This part is the floor of the spill well under the baths of a benchtop slide stainer. The well must keep at least 6 litres of water, ethanol, xylene or stain off the plinth on which it lies. Two upright end plates, 840 mm apart and 487.5 mm deep, close its ends.

Measure x from the left plate, y back from the plates' front edge, z up from the plinth.

- Drain stub, 28 mm, passing down: x 438.5, y 463.
- Gasketed M8 leak sensor, from the rear: x 205.5, z 11.
- Four drawer-runner beds, 30 mm wide: x 29.5, 353.5, 421.5 and 745.5, from y 3 to 253.
- A separately drained basin stands at x 220 to 830, y 363 to 485. It takes 0.9 litres of the well's room.
- Drawer slides pass over the front edge at z 27.

We build 200 a year.

The rim height follows from 6 litres of spill and the drawer slides above. I fold the floor from 304 stainless, which stands all four liquids, and turn the front and rear edges up to 20 mm. Inside, 485.7 x 840 x 19.1 mm is 7.8 litres. Less 0.9 for the basin, 6.9 litres remain, and the rim stays 7 mm below the slides.

The left and right edges stay open, so each end plate closes the well with one continuous weld and there are no folded corners to seal.

The plinth carries the whole floor, so 0.91 mm sheet is enough. At 1.52 mm it would weigh about 2 kg more: 0.526 x 0.84 x 0.00061 x 7,900.

Beds and basin are welded on, so no screw pierces the floor. Its only hole is 28.2 mm, for the drain stub, which is welded in. The 8.4 mm sensor hole is in the rear upstand, 9 mm below the rim, so a leak is reported before the well is full.

The part in CadQuery (millimetres):

```python
"""Deck, drawn from the cabinet's front left corner at bench level. The brief's zero point lies at x 56.52, y 22, z 60 here."""

import cadquery as cq

T = 1.52
LIGHT = 0.91
BASE = 60
LEFT, RIGHT, BACK = 55, 898, 510  # chamber faces
DECK_Y = (22, BACK - 0.5)
DECK_RIM = BASE + 20
DRAIN = (495, 485)
LEAK = (262, 71)

y0, y1 = DECK_Y
bend = 2 * LIGHT  # outside radius

# Folded sheet. Inside radii are one thickness.
deck = (
    cq.Workplane("YZ", origin=(LEFT + T, 0, 0))
    .moveTo(y0, DECK_RIM)
    .lineTo(y0, BASE + bend)
    .tangentArcPoint((y0 + bend, BASE), relative=False)
    .lineTo(y1 - bend, BASE)
    .tangentArcPoint((y1, BASE + bend), relative=False)
    .lineTo(y1, DECK_RIM)
    .lineTo(y1 - LIGHT, DECK_RIM)
    .lineTo(y1 - LIGHT, BASE + bend)
    .tangentArcPoint((y1 - bend, BASE + LIGHT), relative=False)
    .lineTo(y0 + bend, BASE + LIGHT)
    .tangentArcPoint((y0 + LIGHT, BASE + bend), relative=False)
    .lineTo(y0 + LIGHT, DECK_RIM)
    .close()
    .extrude(RIGHT - LEFT - 2 * T)
)

drain = cq.Workplane("XY", origin=(*DRAIN, BASE)).circle(28.2 / 2).extrude(LIGHT)
leak = cq.Workplane("XZ", origin=(LEAK[0], y1, LEAK[1])).circle(8.4 / 2).extrude(LIGHT)

result = deck.cut(drain).cut(leak)
```
